- A fixed bearing for the undriven side of a tilting bracket. One design must serve two places in a robot car.
- Datum: inner face of the fixed upright, z = 0. An M3 screw clamps the bush there with up to 500 N, through a 7 mm washer and locknut at the far end.
- The swinging arm occupies z 6 to 9 and has a 5.0 hole. Its sheet varies by ±0.15.
- Place one: the arm runs alone, held sideways by its driven end.
- Place two: a spring, 7.4 inside, presses from z = 0 on a shim at z 5.5 to 6. A second shim fills z 9 to 9.5. Shims are 10 × 5.
- Motion: slow, 60° each way; radial load 0.6 N.
- No lubrication. 6,000 a year.

The screw must be tight while the arm stays free, so the bush carries the clamping force and sets the gap. Free-cutting brass runs dry against the arm and is turned and parted off in one chucking.

The total length is 9.5 mm, which puts the washer exactly behind the second shim. Where no shims are fitted, it leaves the arm 0.5 mm of play there. The arm and the shims turn freely on the 4.7 mm journal.

The 7 mm body centres the spring with 0.2 mm all round. It stops at 4.5 mm, 1 mm short of the first shim, so thicker sheet pushes the spring back and the shim never lands on the shoulder.

The bore is 3.2 mm for the screw. A 0.3 mm chamfer helps the arm on and leaves an end face of 5.2 mm²; 500 N gives 97 MPa there, which this brass bears.

CAD program (build123d, mm):

```python
"""Pivot bush."""

from build123d import *

SHEET = 3  # extruded acrylic to ISO 7823-2, 2.85 to 3.15 thick
UP = (Align.CENTER, Align.CENTER, Align.MIN)
CHEEK_X, ARM_X = 25, 16  # inner faces
BUSH_D = 7
BUSH_JOURNAL = 4.7
BUSH_BORE = 3.2
BUSH_END_PLAY = 0.5
BUSH_CHAMFER = 0.3
SHIM, SHIM_RELIEF = (10, 5, BUSH_END_PLAY), 1  # DIN 988 shim ring, and its distance from the bush's shoulder
SPRING_L = CHEEK_X - ARM_X - SHEET - SHIM[2]
BUSH_BODY = SPRING_L - SHIM_RELIEF
BUSH_L = CHEEK_X - ARM_X + BUSH_END_PLAY

with BuildPart() as bush:
    Cylinder(BUSH_D / 2, BUSH_BODY, align=UP)
    Cylinder(BUSH_JOURNAL / 2, BUSH_L, align=UP)
    chamfer(bush.edges().filter_by(GeomType.CIRCLE).sort_by(Axis.Z)[-1], BUSH_CHAMFER)
    Hole(BUSH_BORE / 2)

result = bush.part
```
